In a drone's gripper this piece joins a gearmotor's shaft to the lead screw below it, and carries the screw in a ball bearing of 12 x 24 x 6 mm. Heights are from the bearing's lower face. The screw has a plain 8 mm end that reaches up to 13.5 mm, with a sunk flat 4.4 mm long centred 3.2 mm below its tip. The gearbox shaft is 6 mm, flatted to 5.5, and comes down to 14.5 mm from a gearbox face at 28.5 mm. Gripping pulls the screw down with 180 N at 0.19 N m; opening may push it up. The gearbox must not feel that pull. Above the bearing there is a 21 mm bore to turn in, with an opening at the side for a key; the heads of two gearbox screws reach into it, down to 22 mm and to 9.3 mm from the axis. Four a year.

The pull has to end in the bearing. A shoulder above the inner ring rests on it and takes the 180 N; a circlip in a groove just under the ring takes the push when the jaws open.

The spigot is 11.99 mm for the 12 mm bearing. The groove leaves a section 11.5 mm outside and 8 inside; even if the full 180 N pushed up on the circlip, that would be 3.4 MPa, so 6061 aluminium will do. Above the bearing the body grows to 17 mm, which leaves 2 mm of room in the bore, 0.8 mm beside the two screw heads, and at least 4.5 mm of wall for an M4 thread.

One M4 set screw sits in the lead screw's sunk flat, so it holds endwise as well as in turning. The other bears on the shaft's flat and ties the coupling to the shaft endwise too, so it is tightened last, with the shoulder resting on the bearing: the pull then ends there and not in the gearbox. A push up can still reach the gearbox until the circlip's play of 0.1 mm is taken up. A gap of 1 mm keeps the two ends apart.

The piece is turned, with journal and both bores in one chucking so that they run true. The set screw holes follow in a jig.

CAD program (CadQuery, mm):

```python
"""Coupling. Joins the gearmotor's shaft to the lead screw, and is the screw's journal.

Origin in its lower end, 2.5 mm below the bearing's lower face. BEARING_Z, SCREW_TOP and COUPLING_Z are heights above the ground.
"""

import cadquery as cq

LEAD_IN = 0.4
SCREW_D = 8
SCREW_TOP = 202
BEARING_W = 6
BEARING_Z = 188.5
COUPLING_D, COUPLING_L, COUPLING_Z, COUPLING_SHOULDER_D = 17, 25, 186, 15
COUPLING_SET_Z = (13, 21)
CIRCLIP_GROOVE_D = 11.5
CIRCLIP_GROOVE_W = 1.1
GEARBOX_SHAFT_D = 6
COUPLING_SEAT = BEARING_Z + BEARING_W - COUPLING_Z  # length of the spigot
COUPLING_SPIGOT_D = 11.99
COUPLING_GROOVE_Z = BEARING_Z - COUPLING_Z  # the groove's side toward the bearing
COUPLING_DEPTH = SCREW_TOP - COUPLING_Z

spigot, body, c = COUPLING_SPIGOT_D / 2, COUPLING_D / 2, LEAD_IN
coupling = (
    cq.Workplane("XZ")
    .polyline([
        (SCREW_D / 2 + c, 0), (spigot - c, 0), (spigot, c), (spigot, COUPLING_SEAT), (COUPLING_SHOULDER_D / 2, COUPLING_SEAT),
        (body, COUPLING_SEAT + body - COUPLING_SHOULDER_D / 2), (body, COUPLING_L - c), (body - c, COUPLING_L),
        (GEARBOX_SHAFT_D / 2 + c, COUPLING_L), (GEARBOX_SHAFT_D / 2, COUPLING_L - c), (GEARBOX_SHAFT_D / 2, COUPLING_DEPTH),
        (SCREW_D / 2, COUPLING_DEPTH), (SCREW_D / 2, c),
    ])
    .close()
    .revolve(360, (0, 0, 0), (0, 1, 0))
)
groove = (
    cq.Workplane("XY", origin=(0, 0, COUPLING_GROOVE_Z - CIRCLIP_GROOVE_W))
    .circle(CIRCLIP_GROOVE_D / 2 + 1)
    .circle(CIRCLIP_GROOVE_D / 2)
    .extrude(CIRCLIP_GROOVE_W)
)
set_screws = (
    cq.Workplane("YZ")
    .pushPoints([(0, z) for z in COUPLING_SET_Z])
    .circle(2)
    .extrude(COUPLING_D)
)  # M4 set screws

result = coupling.cut(groove).cut(set_screws)
```
